This is the left wall of a small drone's pod, beside the wing; 100 a year. From the wing's leading edge (y aft) and the floor's top (z up), it runs from y -56 to 300 on a 3 mm floor with 24 mm fingers at y -20, 50, 130, 200 and 265. The covers lie at z 37.6 as far as y 82, then fall on a 674.5 mm radius to z 1.5.

Through it pass, at (y, z): a 19.9 mm wing tube (84, 21) that brings 118 N of lift, an 8 mm wing pin (225, 10), a 20 x 3 mm lug (116, 4.5), a 10.5 x 4 mm socket (203, 13), tenons 3 x 12 mm (171.5, 16) and 6 x 8 mm (241.5, 8), a 15.6 x 8.4 mm power socket (-17, 10) with M3 screws 25 mm apart, and an 8 mm button (-45.5, 16). Cover lugs have 6 x 3 mm pegs 6 mm below the covers at y -29, 104, 142 and 255.

Nearly everything here is a hole in the right place, so the wall is one flat piece of 3 mm plywood, cut by laser in one go and glued to the floor's fingers.

The wing tube's hole is 20.1 mm. Its bearing stress is 118 / (20.1 × 3) = 2 MPa, and 6.6 mm of wood remains above it. The wing pin gets a slot 11 mm long but only 8.2 mm high. The length forgives scatter along the chord, while the height sets the wing's angle: 0.2 mm of play over the 141 mm to the tube is 0.08 degrees.

Tenon slots have 0.2 mm of play for glue. The lug's slot has 0.4 mm, because the lug must slide in and out with the wing. The peg holes behind the crest are tilted with the cover's slope, so each oblong peg sets its lug square to the cover. The power socket's opening is 16 x 8.8 mm and leaves 5.6 mm of wood above the floor.

The model, in OpenSCAD:

```openscad
/*
Left centre side, drawn flat: x runs aft from the wing's leading edge, y up from
the floor's top, z outward from the wall's inner face. Ahead of the wing it also
takes the arming plug's socket and the safety button
*/

$fn = 96;
eps = 0.01;

PLY = 3;
THICK_PLY = 6;
PLAY = 0.2;  // of a tenon in its slot, and of a tube in its hole
CLEAR_3 = 3.4;
CHORD = 300;
NOSE_R = 11;  // the skin takes no tighter bend
CAMBER = [[12, 48], [33, 17], [220, 0]];  // arcs from the leading edge to the crest: radius, slope at the end
BACK_R = 675;  // from the crest to the trailing edge
CAMBER_RADII = [for (arc = CAMBER) arc[0]];
CAMBER_SLOPES = [90, for (arc = CAMBER) arc[1]];
CREST_Y = CAMBER_RADII * [for (i = [0:2]) sin(CAMBER_SLOPES[i]) - sin(CAMBER_SLOPES[i + 1])];
CREST_Z = NOSE_R + CAMBER_RADII * [for (i = [0:2]) cos(CAMBER_SLOPES[i + 1]) - cos(CAMBER_SLOPES[i])];
POD_HALF = 60;
SPAR_AT = [84, 21];
JOINER_D = 20;
JOINER_FIT = 0.1;
PIN_AT = [225, 10];
PIN_D = 8;
PIN_SLOT = 11;
LEAD_AT = [203, 13];
SERVO_SOCKET = [10.5, 4, 18];
LUG_AT = [48, 116];
LUG_W = 20;
INNER = POD_HALF - PLY;
COVER_T = 1.5;
COVER_PROUD = 1;
COVER_DROP = COVER_T - COVER_PROUD;  // of the covers' underside below the wing's skin
POD_TOP = CREST_Z - COVER_DROP;
KINK_Y = -56;
FINGER_L = 24;
FINGER_Y = [-20, 50, 130, 200, 265];
SIDE_TENON = [16, 12];
REAR_FORMER_Y = 170;
SPLICE_H = 32;
BOOM_DOUBLER = [2 * INNER, 23];
BOOM_TENON = [8, 8];
LUG_PEG = [6, 3];
PEG_DOWN = 6;
HATCH_SCREW_Y = [-29, 104];
DECK_SCREW_Y = [142, 255];
POD_CLAMP_Y = [150, 256];
BOOM_FORMER_Y = POD_CLAMP_Y[1] - BOOM_DOUBLER[1] / 2;  // rear face
XT60 = [15.6, 16, 8.4];
ARMING_AT = [-17, 10];
ARMING_HOLES = 25;
BUTTON_AT = [-45.5, SPLICE_H / 2];
BUTTON_D = 8;
BACK_STEPS = 64;

// Height of the wing's back, or of a parallel to it that lies lower by drop.
function camber(y, drop = 0) =
    CREST_Z - BACK_R + sqrt(pow(BACK_R - drop, 2) - pow(y - CREST_Y, 2));

function back_slope(y, drop = 0) = asin(max(y - CREST_Y, 0) / (BACK_R - drop));

function under_cover(y) = y > CREST_Y ? camber(y, COVER_DROP) : POD_TOP;

module slot(at, size, play = PLAY) {
    translate(at) square([size[0] + play, size[1] + play], center = true);
}

module outline() {
    polygon([
        [CHORD, -PLY],
        [KINK_Y, -PLY],
        [KINK_Y, POD_TOP],
        for (i = [0:BACK_STEPS])
            let (y = CREST_Y + (CHORD - CREST_Y) * i / BACK_STEPS)
            [y, camber(y, COVER_DROP)]
    ]);
}

module centre_side() {
    difference() {
        outline();

        for (y = FINGER_Y)
            translate([y, -PLY]) square([FINGER_L + PLAY, 2 * PLY], center = true);

        // behind the wing root: formers' tenons, wing lug, joiner, incidence pin, aileron socket, pegs of the cover lugs
        slot([REAR_FORMER_Y + PLY / 2, SIDE_TENON[0]], [PLY, SIDE_TENON[1]]);
        slot([BOOM_FORMER_Y - THICK_PLY / 2, BOOM_TENON[0]], [THICK_PLY, BOOM_TENON[1]]);
        slot([LUG_AT[1], 1.5 * PLY], [LUG_W, PLY], 2 * PLAY);
        translate(SPAR_AT) circle(d = JOINER_D + JOINER_FIT);
        translate(PIN_AT)
            hull()
                for (side = [-1, 1])
                    translate([side * (PIN_SLOT - PIN_D - PLAY) / 2, 0]) circle(d = PIN_D + PLAY);
        slot(LEAD_AT, SERVO_SOCKET);
        for (y = concat(HATCH_SCREW_Y, DECK_SCREW_Y))
            translate([y, under_cover(y)])
                rotate(-back_slope(y, COVER_DROP))
                    slot([0, -PEG_DOWN], LUG_PEG);
    }
}

module arming_and_button() {
    translate(ARMING_AT) {
        slot([0, 0], [XT60[0], XT60[2]], 2 * PLAY);
        for (side = [-1, 1])
            translate([side * ARMING_HOLES / 2, 0]) circle(d = CLEAR_3);
    }
    translate(BUTTON_AT) circle(d = BUTTON_D + PLAY);
}

difference() {
    linear_extrude(PLY) centre_side();
    translate([0, 0, -eps]) linear_extrude(PLY + 2 * eps) arming_and_button();
}
```
